A folding propeller has two blades, each swinging on an upright hardened sleeve, 14.00 mm across. The sleeves stand 76 mm apart, centred on the shaft, with their feet in the hub. This part ties their upper ends together.

It lies on two friction washers, 36 mm across, which cover the blade roots. Disc springs 28 mm across press on it from above with up to 1 kN at each sleeve, and it must slide down the sleeves to pass that force on. There is 10 mm of height for it; the sleeves' length will follow your choice.

At 2,100 rpm each blade pulls outward with 12.2 kN. The hub takes just over half, and about 5.7 kN at each sleeve comes to this part. It works in the open, in pesticide mist. Yearly need: 3,200.

This is a flat tie in tension, so it is cut from 6 mm 7075-T6 sheet by laser and needs no die. It is anodised against the spray.

The two holes decide how the blades' pull is shared, so they are not left as cut. Both are reamed to 14.05 mm in one jig, which keeps their 76 mm pitch and leaves 0.05 mm for the plate to slide under the springs.

Each end is a 40 mm disc, which covers the 36 mm washer and spreads the spring force over all of it. Between them the plate narrows to 26 mm, with 20 mm fillets.

The waist has 26 x 6 = 156 mm², and the section beside each hole is the same. At 5.7 kN both carry a mean of 37 MPa, which leaves ample room for the peak at the hole's edge and for fatigue at every start and stop.

The model, in OpenSCAD:

```openscad
// Clamp plate.

$fn = 96;
eps = 0.01;

BLADE_PIVOT = 38;
CLAMP_T = 6;
PIVOT_D = 14;

module clamp_blank() {
    linear_extrude(CLAMP_T)
        offset(r = -20) offset(delta = 20) {
            for (s = [1, -1])
                translate([s * BLADE_PIVOT, 0]) circle(r = 20);
            square([2 * BLADE_PIVOT, 26], center = true);
        }
}

difference() {
    clamp_blank();
    for (s = [1, -1])
        translate([s * BLADE_PIVOT, 0, -eps])
            cylinder(d = PIVOT_D + 0.05, h = CLAMP_T + 2 * eps);
}
```
